This rail guards the front wheels of a six-wheeled robot and gives people something to lean on. It runs from one flank round the nose to the other.

Origin: floor under the middle axle, x across, nose toward -y.

- It is welded to four pads. Two have outer faces at x = ±172, y -87 to -53, z 130 to 182. Two have outer faces at y = -400, x = ±36 to ±88, z 141 to 175.
- Tyres: 290 diameter, x = ±213 to ±303, axles at z 145, y -330 and y 0. Stay at least 10 mm clear, and reach further out than they do.
- The vehicle must pass a 700 mm doorway.

Load: 200 N downward on the side at y -250. Outdoor use. We build 25 a year.

A single bent tube avoids joints at the corners, where the rail gets knocked. I take 14 × 2 mm S355 tube and one bend radius, 25 mm on the centreline, so all ten bends use the same tool.

From each flank pad the tube rises to z 308, goes out to x 306 and runs forward over the front tyre. That leaves 11 mm above the tyre and puts the rail 10 mm outside it, at 626 mm overall. Ahead of the wheel it slopes inward and down to the nose pads and crosses the nose at z 168.

The side run spans 387 mm between its bends. Taken as a simple beam, 200 N at y -250 gives 200 × 190 × 197 / 387 = 19.3 N m. The section modulus is 199 mm³, so the stress is 97 MPa. The load also lies 170 mm outside the line between the pads, which share 34 N m.

The model, in OpenSCAD:

```openscad
// Front rail.

$fn = 96;

TUB_X = 168;
NOSE_Y = -396;
RAIL_D = 14;
RAIL_WALL = 2;
RAIL_R = 25;
RAIL_X = 306;
RAIL_Z = 308;
FOOT_T = 4;
RAIL_OFF = FOOT_T + RAIL_D / 2;
FRONT_RAIL = [
    [TUB_X + RAIL_OFF, -60, 130],
    [TUB_X + RAIL_OFF, -60, RAIL_Z],
    [RAIL_X, -60, RAIL_Z],
    [RAIL_X, -447, RAIL_Z],
    [238, -518, 261],
    [115, NOSE_Y - RAIL_OFF, 168]
];

function unit(v) = v / norm(v);

// v turned by angle a about the unit vector axis
function turn(v, axis, a) =
    v * cos(a) + cross(axis, v) * sin(a) + axis * (axis * v) * (1 - cos(a));

function rail_corners(half) = concat(
    half,
    [for (i = [len(half) - 1 : -1 : 0]) [-half[i][0], half[i][1], half[i][2]]]
);

// Directions from corner i back to the one before and on to the one after
function back(corners, i) = unit(corners[i - 1] - corners[i]);
function on(corners, i) = unit(corners[i + 1] - corners[i]);

function bend_axis(corners, i) = unit(cross(on(corners, i), back(corners, i)));
function bend_angle(corners, i) = 180 - acos(back(corners, i) * on(corners, i));

// Sideways direction of the tube's section after corner i; the tube starts upright
function side(corners, i) =
    i == 0 ? [1, 0, 0]
           : turn(side(corners, i - 1), bend_axis(corners, i), bend_angle(corners, i));

// A station is the centre of a section and the two directions that span it
function station(centre, way, u) = [centre, u, cross(way, u)];

function bend(corners, i) =
    let (
        corner = corners[i],
        back = back(corners, i),
        on = on(corners, i),
        angle = acos(back * on) / 2,
        start = corner + back * (RAIL_R / tan(angle)),
        middle = corner + unit(back + on) * (RAIL_R / sin(angle)),
        axis = bend_axis(corners, i),
        sweep = bend_angle(corners, i),
        u = side(corners, i - 1),
        steps = ceil($fn * sweep / 360)
    )
    [for (k = [0 : steps])
        let (a = sweep * k / steps)
        station(middle + turn(start - middle, axis, a), turn(-back, axis, a), turn(u, axis, a))];

function stations(corners) =
    let (last = len(corners) - 1)
    concat(
        [station(corners[0], on(corners, 0), side(corners, 0))],
        [for (i = [1 : last - 1]) each bend(corners, i)],
        [station(corners[last], -back(corners, last), side(corners, last - 1))]
    );

function ring(s, r) =
    [for (j = [0 : $fn - 1])
        let (a = 360 * j / $fn)
        s[0] + r * (cos(a) * s[1] + sin(a) * s[2])];

module rail(half) {
    path = stations(rail_corners(half));
    // along the outside of the tube, then back through the bore
    rings = concat(
        [for (s = path) ring(s, RAIL_D / 2)],
        [for (i = [len(path) - 1 : -1 : 0]) ring(path[i], RAIL_D / 2 - RAIL_WALL)]
    );
    count = len(rings);
    polyhedron(
        points = [for (r = rings) each r],
        faces = [
            for (i = [0 : count - 1], j = [0 : $fn - 1])
                let (
                    here = i * $fn,
                    next = ((i + 1) % count) * $fn,
                    k = (j + 1) % $fn
                )
                each [
                    [here + j, next + j, next + k],
                    [here + j, next + k, here + k]
                ]
        ],
        convexity = 10
    );
}

rail(FRONT_RAIL);
```
